If the robot breaks down, the crew winches it back by a steel bar across its tail. Design the piece that carries one end of that bar on the hull side. Two per robot, so 200 a year, and the same piece should serve left and right.

Datum is the lower of two M6 threads in the flat, upright hull side; the other is 28 mm above it. The bar is a 19.05 mm mild steel round, centred 36 mm behind and 88 mm above the datum. The winch pulls straight back with 2.2 kN, shared by both ends, at eyes fixed to the bar 42 mm below its centre and 38 mm inboard of the hull side's outer face. Salt, mud and rain are normal.

The pull runs parallel to the hull side, 41 mm inboard of the plate's middle. A flat plate takes it edgewise, and bears the twist that the bending bar adds. Mild steel can be welded to the steel bar and plated afterwards. I laser cut it from 6.35 mm plate; being flat, it fits either side.

The plate is 26 mm wide at its foot, carries two 6.6 mm screw holes, and widens as it leans back to a head round a 19.15 mm hole. The bar passes right through, so it locates itself and can be welded all round.

Each ear takes 1.1 kN at a height 32 mm above the middle of the screws. That loads the upper screw with 1.1 × 32/28 + 0.55 = 1.8 kN in shear, easy for M6. Just below the bar, where the plate is 43 mm wide, it bends with 1.1 kN × 32 mm = 35 N·m, or 18 MPa. The bar also twists it with at most 1.1 kN × 41 mm = 45 N·m, or 85 MPa in shear. Together that makes about 150 MPa, still below mild steel's yield of 235 MPa. The twist pulls on the screws, 13 mm from the plate's front edge, with at most 45 N·m / 13 mm = 3.5 kN, which M6 bears too. Corners are rounded to 10 mm so that nothing snags.

CAD program (CadQuery, mm):

```python
"""Bar ear. x runs forward and y up; the datum, the lower screw, lies at (-328, 262)."""

import cadquery as cq

QUARTER = 6.35
CLEAR = {3: 3.4, 4: 4.5, 5: 5.5, 6: 6.6, 8: 9, 10: 11}
BAR_D = 19.05
BAR_Y = -364
BAR_Z = 350
EAR_SCREWS = [(-328, 262), (-328, 290)]

(y, low), (_, high) = EAR_SCREWS
ear = (
    cq.Workplane("XY")
    .polyline([(y - 13, low - 13), (y + 13, low - 13), (y + 13, high + 18), (BAR_Y + 14, BAR_Z + 14),
               (BAR_Y - 14, BAR_Z + 14), (BAR_Y - 14, BAR_Z - 14)])
    .close()
    .extrude(QUARTER)
    .edges("|Z")
    .fillet(10)
    .faces(">Z")
    .workplane(origin=(0, 0, 0))
    .pushPoints(EAR_SCREWS)
    .hole(CLEAR[6])
    .faces(">Z")
    .workplane(origin=(0, 0, 0))
    .pushPoints([(BAR_Y, BAR_Z)])
    .hole(BAR_D + 0.1)
)

result = ear
```
